- Locks a webbing strap in a clip, and is swung up by hand, through 122°, to adjust it. Datum: the lever's pin; x points outboard, along the strap's free tail.
- Pin: grooved pin ISO 8741, 3 x 26 mm, fixed in two cheeks that stand 21 mm apart. Its ridges are 3.2 mm across and run over half its length.
- Strap: 20 mm wide, 1.5 mm thick, lying on a flat bed 6 mm below the pin's axis.
- The strap pulls inboard with up to about 50 N, if a leg of 20 kg hangs in only four of the eight strap ends.
- The clip's body ends 19 mm outboard of the pin.
- It must hold without a spring, and must not let go when the pull grows.
- Opened by nurses and patients, wiped with cleaners.
- 12,000 a year.

With no spring, the strap itself has to close the lever. The strap's top lies 4.5 mm under the pin, so I put four teeth at 4.95 to 5.7 mm from the pin, 22° apart, each 0.25 mm further out than the last. That spiral rises by 7°. The inboard pull drags the teeth round, after 22° a longer one stands under the pin, and the bite is 0.25 mm deeper. The roll ends at about 26°, where the handle lands on the strap's tail. In the closed position the tooth under the pin sinks about 0.55 mm into the webbing, with the play of the lever's hole taken off.

The lever is 20.4 mm wide, which grips the strap's full width and leaves 0.3 mm to each cheek. A 3.1 mm hole would be free on the pin's plain half, but the ridges reach to the pin's middle and are 0.1 mm too big for it, so the lever would bind. The hole is therefore 3.3 mm. The strap can then lift the lever by up to 0.15 mm, and the first bite falls from 0.7 to about 0.55 mm. The handle lies flat over the clip and reaches 21 mm out, so its tip stands 2 mm past the body for a fingertip. The tip turns up, its underside rising to 4.9 mm above the pin's axis at the end. Turned down, to 0.7 mm below the axis, it would land on the strap's tail after 12° of roll, 10° short of the next tooth. Turned up, the handle is still about 1 mm above the strap when the lever has rolled the full 22°.

Opened by 90°, the lever leaves the strap free. Its upper inboard corner is rounded by 5 mm. With a radius of 1.2 mm it would come down on the strap beyond about 106°, and at the full 122° pinch it by 0.9 mm. With 5 mm it reaches 4 mm below the pin's axis at 122°, and stays 0.5 mm clear of the strap, or 0.4 mm if the lever drops by the hole's play.

PA6 is tough enough for small teeth. The section is constant along the pin, so it moulds in that direction without slides, with slight draft.

The model, in FreeCAD:

```python
"""Cam lever. About its pin. Its teeth stand on a spiral that rises by 7 degrees: the strap's pull rolls it on, and drives them deeper."""

import FreeCAD as App
import Part
from FreeCAD import Vector
import math

strap_t = 1.5
clip_gap = 21
clip_bed = 12
clip_pin = (-7, 18)
cam_bite = 0.7
cam_teeth, cam_pitch, cam_rise, cam_tooth = (-1, 0, 1, 2), 22, 0.25, 0.7  # each tooth stands cam_rise further from the pin than the last


def outline(corners, y, inset):
    """A closed wire at y from counterclockwise (x, z) or (x, z, radius) corners, moved inwards by inset."""
    points, marks = [Vector(c[0], y, c[1]) for c in corners], []
    for k, (b, c) in enumerate(zip(points, corners)):
        u = (points[k - 1] - b).normalize()
        v = (points[(k + 1) % len(points)] - b).normalize()
        half = u.getAngle(v) / 2
        bisector = (u + v).normalize()
        # An inner corner moves away from its bisector, and its radius grows
        shift = inset if v.x * u.z - v.z * u.x > 0 else -inset
        b = b + bisector * (shift / math.sin(half))
        if len(c) < 3:
            marks.append((b, None, b))
            continue
        r = c[2] - shift
        marks.append((b + u * (r / math.tan(half)), b + bisector * (r / math.sin(half) - r), b + v * (r / math.tan(half))))
    edges = []
    for k, (start, middle, end) in enumerate(marks):
        if middle is not None:
            edges.append(Part.Arc(start, middle, end).toShape())
        edges.append(Part.LineSegment(end, marks[(k + 1) % len(marks)][0]).toShape())
    return Part.Wire(edges)


nose = clip_pin[1] - clip_bed - strap_t + cam_bite


def on_cam(k, sunk):
    r, angle = nose + k * cam_rise - sunk, math.radians(k * cam_pitch - 90)
    return (r * math.cos(angle), r * math.sin(angle))


teeth = [p for k in cam_teeth for p in (on_cam(k - 0.5, cam_tooth), on_cam(k - 0.1, 0), on_cam(k + 0.1, 0))]
# The tip turns up, so that the lever can roll on to its next tooth; the large radius clears the strap when the lever is swung open
section = [(-3.4, -2.4, 1), *teeth, (3.8, -2.2), (3.8, 2.4, 1.5), (15.5, 2.4, 2), (21.2, 5.2, 0.8), (20.2, 7.4, 0.8), (16.6, 5.6, 4), (-3.4, 5.6, 5)]

# Both halves taper by 0.8 degrees from the middle, and the hole widens towards its ends
half_width = clip_gap / 2 - 0.3
draft = half_width * math.tan(math.radians(0.8))
lever = Part.makeLoft([outline(section, -half_width, draft), outline(section, 0, 0), outline(section, half_width, draft)], True, True)
for side in (-1, 1):
    lever = lever.cut(Part.makeCone(1.65, 1.65 + draft, half_width, Vector(0, 0, 0), Vector(0, side, 0)))  # free on the pin's ridges, 3.2 across

result = lever
Part.show(result)
```
